This spring returns the handle of a small circuit breaker to OFF and keeps it there. We need 2,000,000 a year.

Datum: the handle's axis, with y to the rear, z up, and x measured from the case's middle plane. Angles run from y toward z.

- It sits round the handle's hub, 4.2 mm in diameter.
- Along the axis it has the room from x = -1 (handle web) to x = -7.5 (case floor). Round the axis a pad of the case, 4.8 mm in diameter, stands up to x = -6.5.
- One end bears on a case peg, 2.4 mm in diameter, at y 6, z 2, standing from x = -7.5 to -4.1.
- The other bears on a handle boss, 3.6 mm wide, at radius 6.4 mm and 137 degrees, from x = -1 to -3.9. Switching on turns the boss to 61 degrees.
- The handle's pocket has a radius of 6.6 mm.

Torque toward OFF: at least 4 N mm at OFF, at most 9 N mm at ON. Indoors, -25 to 45 °C.

Both ends push sideways on posts round a common axis, so a torsion spring with two straight legs does the job without hooks. It is wound from 0.4 mm spring steel wire and has a mean diameter of 5.4 mm when fitted at OFF.

About 8.4 turns give 1.8 N mm per radian. With 150 degrees of preload that is 4.8 N mm at OFF; the 76 degrees of swing raise it to 7.2 N mm at ON, inside both limits.

The program draws the spring as fitted at OFF. It must be wound to its free shape, 150 degrees less: 8.0 turns at a mean diameter of 5.7 mm. Wound as drawn, it would give no torque at OFF.

The coil is left-handed, so switching on winds it tighter. Its bore of 5.0 mm leaves 0.4 mm all round the hub for that.

At 0.5 mm pitch the body is 4.6 mm long in 6.5 mm of room, as its bore can slip over the case's pad. It can't wander far enough for a leg to leave its post: one leg lies at x = -5.9 on the peg, the other near -1.7 on the boss. With the body 1.4 mm further over, on the case floor, the second leg is at -3.1, still on the boss. Each leg runs 0.8 mm past its point of contact.

The part in CadQuery (millimetres):

```python
"""Handle spring, drawn as fitted at OFF.

The origin is the brief's datum, but x, y and z here are the brief's y, z and x.
"""

from math import acos, atan2, cos, degrees, hypot, radians, sin, sqrt
import cadquery as cq

CRANK_R, CRANK_ANGLE = 6.4, 137  # place of the handle boss at OFF
POST_R = 1.2
CRANK_BOSS = 1.8


def polar(radius, angle, centre=(0, 0)):
    return centre[0] + radius * cos(radians(angle)), centre[1] + radius * sin(radians(angle))


def bearing(point):
    return degrees(atan2(point[1], point[0]))


def torsion(wire, radius, turns, hand, level, *pegs):
    """Sizes of a torsion spring whose lower and upper leg bear on two pegs (centre, radius)."""
    angles, legs = [], []
    for (centre, peg_r), way in zip(pegs, (hand, -hand)):
        reach = radius + wire / 2 + peg_r - 0.03
        angles.append(bearing(centre) + way * degrees(acos(reach / hypot(*centre))))
        legs.append(sqrt(hypot(*centre) ** 2 - reach ** 2) + 0.8)
    return dict(wire=wire, radius=radius, pitch=wire + 0.1, hand=hand, level=level, legs=legs,
                start=angles[0], wrap=360 * turns + hand * (angles[1] - angles[0]) % 360)


CASE_PEG = (6, 2)
HANDLE_SPRING = torsion(0.4, 2.7, 8, -1, -5.9, (CASE_PEG, POST_R), (polar(CRANK_R, CRANK_ANGLE), CRANK_BOSS))


def torsion_path(radius, pitch, hand, level, legs, start, wrap, **_):
    coils = cq.Wire.makeHelix(pitch, pitch * wrap / 360, radius, lefthand=hand < 0).Edges()[0]
    first, last = coils.startPoint(), coils.endPoint()
    path = cq.Wire.assembleEdges([
        cq.Edge.makeLine(first - coils.tangentAt(0) * legs[0], first),
        coils,
        cq.Edge.makeLine(last, last + coils.tangentAt(1) * legs[1]),
    ])
    return path.moved(cq.Location(cq.Vector(0, 0, level), cq.Vector(0, 0, 1), start))


sizes = HANDLE_SPRING

path = torsion_path(**sizes)
result = (
    cq.Workplane(cq.Plane(origin=path.positionAt(0), normal=path.tangentAt(0)))
    .circle(sizes["wire"] / 2)
    .sweep(cq.Workplane(obj=path), transition="transformed")
)
```
